Output shaft for a small two-stage gearbox in a handheld extruder, 1,000 a year. Datum: the rear face of the coupling that it drives; sizes run rearwards unless noted.

- Coupling: 14 mm bore, 26 mm deep, with a 3 mm cross pin 10 mm ahead of the datum.
- Two 6003 bearings (17 x 35 x 10 mm) at 15 to 25 and 33 to 43.
- Output gear: 15 mm bore, at 52 to 69, on a 5 x 5 x 14 mm key to DIN 6885. It must not move along the shaft.
- The motor's pinion crosses behind the shaft's end from 73.

It turns at 277 rpm with 14 N m, at most 35 N m until the pin shears. At 14 N m the gear pushes sideways with 540 N. It runs in grease, and no axial load comes from the coupling.

The gear hangs 22.5 mm behind the middle of the rear bearing, so 540 N bend the shaft there with 12 N m. On 17 mm that is only 25 MPa. Torque governs the material: quenched and tempered 42CrMo4, turned, with the bearing seats ground.

The diameters step down both ways from a 21 mm collar between the bearings. The collar is 8 mm long and locates both inner rings, one from each end. The seats are 0.011 mm over 17 mm, because the load turns relative to the inner rings and would make loose ones creep.

At 52 mm the shaft drops to 15 mm, which gives the gear its shoulder; a circlip in a 14.3 mm groove holds it from behind. The key bears 14 N m at about 100 MPa. The shaft ends at 72 mm, 1 mm short of the motor's pinion.

The nose is 13.96 mm in diameter and 20 mm long, an easy slide fit in the coupling. Its cross hole is 0.02 mm tight on the pin.

CAD program (build123d, mm):

```python
"""Spindle. z runs rearwards from the nose's front end, so the coupling's rear face, the datum, is at z = 20.

The X_ stations count from the tip of the extruder's nozzle; the datum is at 325 there.
"""

from math import radians, tan
from build123d import *

X_COUPLING = 276
COUPLING_L = 49
SPINDLE_D = 14
SPINDLE_PLAY = 0.04
SHEAR_D, X_SHEAR = 3, 315  # a soft pin drives the coupling, and shears at about 35 N m if the rubber is cold
TIGHT = 0.011
PRESS = 0.02
B6003 = (17, 22.8, 35, 10)
X_SPINDLE = 305
X_FRONT_BEARING = 340
X_REAR_BEARING = 358
X_SHOULDER = X_COUPLING + COUPLING_L
X_OUTPUT = 377
OUTPUT_W = 17
OUTPUT_SEAT = 15
CLIP_GROOVE = 14.3
CLIP_W = 1.1
X_CLIP = X_OUTPUT + OUTPUT_W
OUTPUT_KEY = (5, 14, 3, 2.3)
X_OUTPUT_KEY = X_OUTPUT + OUTPUT_W / 2
UP = (Align.CENTER, Align.CENTER, Align.MIN)
CUT = Mode.SUBTRACT


def rod(d, z0, z1, at=((0, 0),), mode=Mode.ADD, draft=0):
    """Cylinders from z0 to z1 in the part being built; with draft they narrow from z0 on."""
    with Locations(*[Location((x, y, z0), (180 * (z1 < z0), 0, 0)) for x, y in at]):
        if draft:
            Cone(d / 2, d / 2 - abs(z1 - z0) * tan(radians(draft)), abs(z1 - z0), align=UP, mode=mode)
        else:
            Cylinder(d / 2, abs(z1 - z0), align=UP, mode=mode)


def outline_of(profile):
    """The half section through (diameter, z) corners; a third size rounds its corner."""
    with BuildSketch() as half:
        Polygon(*[(d / 2, z) for d, z, *_ in profile], align=None)
        for d, z, r in (corner for corner in profile if len(corner) > 2):
            fillet(half.vertices().sort_by_distance((d / 2, z))[0], r)
    return half.sketch


def turned(profile):
    with BuildPart() as body:
        with BuildSketch(Plane.XZ):
            add(outline_of(profile))
        revolve()
    return body.part


def keyseat(key, shaft_d, z):
    with BuildPart() as seat:
        with BuildSketch(Plane.YZ.offset(shaft_d / 2 - key[2])), Locations((0, z)):
            SlotOverall(key[1], key[0], rotation=90)
        extrude(amount=key[0])
    return seat.part


JOURNAL, NOSE, SPINDLE_COLLAR, SPINDLE_L = B6003[0] + TIGHT, SPINDLE_D - SPINDLE_PLAY, 21, X_CLIP + 3 - X_SPINDLE
SPINDLE_FRONT = [(d, x - X_SPINDLE) for d, x in [(NOSE - 2, X_SPINDLE), (NOSE, X_SPINDLE + 1), (NOSE, X_SHOULDER), (JOURNAL - 0.6, X_SHOULDER),
                 (JOURNAL, X_SHOULDER + 1), (JOURNAL, X_FRONT_BEARING + B6003[3]), (SPINDLE_COLLAR, X_FRONT_BEARING + B6003[3])]]
SPINDLE_REAR = [(d, x - X_SPINDLE) for d, x in [(SPINDLE_COLLAR, X_REAR_BEARING), (JOURNAL, X_REAR_BEARING), (JOURNAL, X_OUTPUT), (OUTPUT_SEAT - PRESS, X_OUTPUT),
                (OUTPUT_SEAT - PRESS, X_CLIP + 2.5), (OUTPUT_SEAT - 1, X_CLIP + 3)]]


def make_ring(bore, outside, width):
    return turned([(bore, 0), (outside, 0), (outside, width), (bore, width)])


with BuildPart() as spindle:
    add(turned([(0, 0), *SPINDLE_FRONT, *SPINDLE_REAR, (0, SPINDLE_L)]))
    with Locations((0, 0, X_CLIP - X_SPINDLE)):
        add(make_ring(CLIP_GROOVE, SPINDLE_COLLAR, CLIP_W), mode=CUT)
    add(keyseat(OUTPUT_KEY, OUTPUT_SEAT, X_OUTPUT_KEY - X_SPINDLE), mode=CUT)
    with Locations(Plane.XZ):
        rod(SHEAR_D - PRESS, -SPINDLE_D, SPINDLE_D, [(0, X_SHEAR - X_SPINDLE)], CUT)

result = spindle.part
```
